A light cage stands inside a drum's plastic liner and stops suction from pulling the bag inward; four tall uprights in each cage, 8,000 a year, also keep it from riding up. Four 12 mm vents near the bag's top let the suction behind it as well, so it hangs slack and puts no steady pressure on the uprights. Each upright is screwed with M3 to the inside of three hoops, 25 mm high and 296.8 mm in inside radius, whose middles lie at 0, 295 and 590 mm. The liner's floor is 12.5 mm below the lowest hoop's middle, and the closed lid's underside, over the uprights, is 789 mm above it. Wood chips rub along it, and people lift the cage out by hand.

The upright only has to tie three hoops together and reach close under the lid. A flat galvanised strip, 20 × 1.2 mm, does that and needs no coating afterwards.

It is 775 mm long and starts 10 mm below the lowest screw. Its foot stays 2.5 mm above the liner's floor, so the hoop's broad edge rests on the bag and not a narrow strip end. Its top stops 24 mm under the lid, and the cage can't rise further than that.

At 20 mm wide, the strip leaves a gap of only 10²/(2 × 297) = 0.2 mm behind its middle on the curved hoop, so it can stay flat. The three holes are 3.4 mm. All corners have a 5 mm radius, for the sake of hands and liner. One die cuts outline and holes.

The model, in CadQuery:

```python
"""Long strip. Rises into the drum's mouth, so that the lid shuts the cage in.

Drawn lying flat: y is the height above the lowest screw, z the thickness.
"""

import cadquery as cq

FLOOR_T = 2
BOSS_H = 13
CASTOR_PAD_T = 5
SMALL_H = 57
FLOOR_Z = SMALL_H + BOSS_H + CASTOR_PAD_T
FILM = 0.3
HOOP_W = 25
HOOP_PITCH = 295
STRIP_W = 20
STRIP_T = 1.2
STRIP_END = 10
LONG_STRIP_L = 775
HOOP_ZS = [FLOOR_Z + FLOOR_T + FILM + HOOP_W / 2 + k * HOOP_PITCH for k in range(3)]
CLEAR = {3: 3.4, 4: 4.5, 5: 5.5, 6: 6.6, 8: 9, 10: 11}
length = LONG_STRIP_L

strip = (
    cq.Workplane("XY", origin=(0, -STRIP_END, 0))
    .box(STRIP_W, length, STRIP_T, centered=(True, False, False))
    .edges("|Z")
    .fillet(5)
    .faces(">Z")
    .workplane(origin=(0, 0, 0))
    .pushPoints([(0, z - HOOP_ZS[0]) for z in HOOP_ZS])
    .hole(CLEAR[3])
)

result = strip
```
